The operator of a press starts a stroke by treading on a pad, and this lever carries the tread back under the table to a pull rod beside the frame. From its rear pivot, a 24 mm shoulder 20.25 mm long, the 130 x 135 mm steel pad is centred 1,302 mm forward, and the rod's 20 mm pin, in a 20.3 mm fork, is 490 mm forward and must go down 50 mm with hardly any sideways shift; a 24 mm wide slot in the front plate, whose front face is 1,225 mm forward, stops the lever 20 mm above and 144.5 mm below pivot height, and a 12 mm locking pin enters from the side 1,145 mm forward, level with the pivot. A spring lifts the rod with 380 N, a heavy foot may press with 500 N, floors are oily, and 40 are made a year.

A straight bar, 40 mm deep, fits the slot. At rest its top meets the slot's upper end, and after 5.8 degrees its underside meets the lower one, so the lever needs no other stops. The pad then moves about 130 mm.

The rod's eye sits 25 mm above the pivot's height at rest and ends as far below it. It swings evenly about the level line, and the rod shifts sideways by only 0.6 mm.

If the rod should stick, 500 N on the pad bends the bar in front of that eye with 500 x 787 = 0.39 kN m. A section of 40 x 19.5 mm then sees 76 MPa, which S235 bears, and the pad can be welded on.

The lever is laser-cut from 20 mm plate. Only the two eyes are milled, to 19.5 mm, because only they run on a shoulder or in a fork and need a known play. A laser leaves holes in such thick plate rough and tapered, so all three are drilled, and those of the eyes are reamed to 24 and 20 mm. It is painted, but for these two bores.

The model, in OpenSCAD:

```openscad
// Pedal lever, lying on its side: the pivot is the origin, the pad's end points to -x, and y is up.
// The places among the constants are the press's: back from its load axis and up from the floor; the lock's are across and back.

$fn = 96;

EDGE_BREAK = 0.3;  // of edges that a hand meets; on plate and sheet it is ground by hand before painting
BOSS_D = 70;
PIVOT_D = 24;
LEVER_T = 20;
LEVER_H = 40;
// the plate is faced to this on a flat at each eye: 0.75 of play on the pivot's shoulder, 0.8 in the rod's fork
FACED_T = 19.5;
EYE_FLAT = 80;
ROD_Y = 460;
ROD_D = 20;
PEDAL_PIVOT = [950, 260];
PEDAL_TIP = -395;
PEDAL_EYE_Z = 285;
PEDAL_LOCK_AT = [480, -195];
PLUNGER = [20, 1.5, 33, 12, 12];

PEDAL_EYE = [ROD_Y - PEDAL_PIVOT[0], PEDAL_EYE_Z - PEDAL_PIVOT[1]];
TIP_X = PEDAL_TIP - PEDAL_PIVOT[0];
TIP_R = 8;
eps = 0.01;

// A convex outline as plate, its edges broken all round both faces.
module plate() {
    hull() {
        linear_extrude(LEVER_T) offset(delta = -EDGE_BREAK) children();
        translate([0, 0, EDGE_BREAK])
            linear_extrude(LEVER_T - 2 * EDGE_BREAK) children();
    }
}

module bar_outline() {
    hull() {
        translate([TIP_X + TIP_R, -LEVER_H / 2 + TIP_R]) circle(r = TIP_R);
        polygon([[0, -LEVER_H / 2], [0, LEVER_H / 2], [TIP_X, LEVER_H / 2]]);
    }
}

module hole(d, centre = [0, 0]) {
    translate([centre[0], centre[1], -eps])
        cylinder(d = d, h = LEVER_T + 2 * eps);
}

difference() {
    union() {
        plate() bar_outline();
        plate() circle(d = BOSS_D);
        translate(PEDAL_EYE) plate() circle(d = LEVER_H + 10);
    }
    for (x = [0, PEDAL_EYE[0]])
        translate([x - EYE_FLAT / 2, -EYE_FLAT, FACED_T])
            cube([EYE_FLAT, 2 * EYE_FLAT, LEVER_T - FACED_T + eps]);
    hole(PIVOT_D);
    hole(ROD_D, PEDAL_EYE);
    hole(PLUNGER[3] + 0.5, [PEDAL_LOCK_AT[1] - PEDAL_PIVOT[0], 0]);  // the lock's pin
}
```
